- Sets the slip torque of a safety clutch in a robot's joint drive, and must then keep its setting.
- It runs on a shaft thread M25 × 0.5.
- On one side it presses a disc spring, Ø40 × 25.4, whose inner edge bears on the nut with 235 N.
- On the other side an encoder ring, Ø45, lies 4.6 mm from the spring's edge. It is already in place when the clutch is readjusted.
- A bracket stands 23.7 mm from the axis on one side. Tools can only come in sideways, between the encoder ring and the housing.
- Turns with the rotor at up to 3,600 rpm and reverses often.
- The shaft's thread must not be damaged by locking.
- 1,500 a year.

A hexagon would need an open spanner round it, and the bracket leaves no room for the jaws. So the nut is round and is worked from the side. Three radial holes, Ø2 and 2 mm deep, take a hook spanner at 0°, 90° and 270°. With the 0.5 mm pitch a quarter turn moves the spring by 0.125 mm, fine enough to set a torque.

The fourth place, at 180°, has an M2 thread right through the wall for a locking screw. A brass tip on that screw spares the shaft's thread. A second nut would lock as well, but there is no height for one.

The nut is 4 mm thick, which leaves 0.6 mm to the encoder ring. At Ø33 its wall is 4 mm, enough for the locking thread and a wide seat for the spring's inner edge. I turn and thread it from C45, then drill it, with 0.3 mm chamfers outside.

CAD program (FreeCAD, mm):

```python
"""Large clutch nut."""

import math
import FreeCAD as App
import Part
from FreeCAD import Vector

EDGE = 0.3  # broken edge of a part that meets a turned shoulder

journal_d = 25
nut_d = 33

NUT_T = 4
NUT_LOCK = (2, 4)
NUT_HOLE = (2, 2)


def polar(r, angle):
    return r * math.cos(math.radians(angle)), r * math.sin(math.radians(angle))


def radial_hole(angle, d, depth):
    """A cutter that enters the rim at angle and ends at depth."""
    start = Vector(*polar(nut_d / 2 - depth, angle), NUT_T / 2)
    return Part.makeCylinder(d / 2, depth + 1, start, Vector(*polar(1, angle), 0))


def clutch_nut_outline(inside=0.1, outside=EDGE):
    """The closed half section, in the XZ plane."""
    inner_r, outer_r = journal_d / 2, nut_d / 2
    points = [
        (inner_r + inside, 0),
        (outer_r - outside, 0),
        (outer_r, outside),
        (outer_r, NUT_T - outside),
        (outer_r - outside, NUT_T),
        (inner_r + inside, NUT_T),
        (inner_r, NUT_T - inside),
        (inner_r, inside),
    ]
    return Part.makePolygon([Vector(r, 0, z) for r, z in points + points[:1]])


nut = Part.Face(clutch_nut_outline()).revolve(Vector(0, 0, 0), Vector(0, 0, 1), 360)

nut_lock = radial_hole(180, NUT_LOCK[0], NUT_LOCK[1] + 0.2)
spanner_holes = [radial_hole(angle, *NUT_HOLE) for angle in (0, 90, 270)]

result = nut.cut([nut_lock] + spanner_holes)
Part.show(result)
```
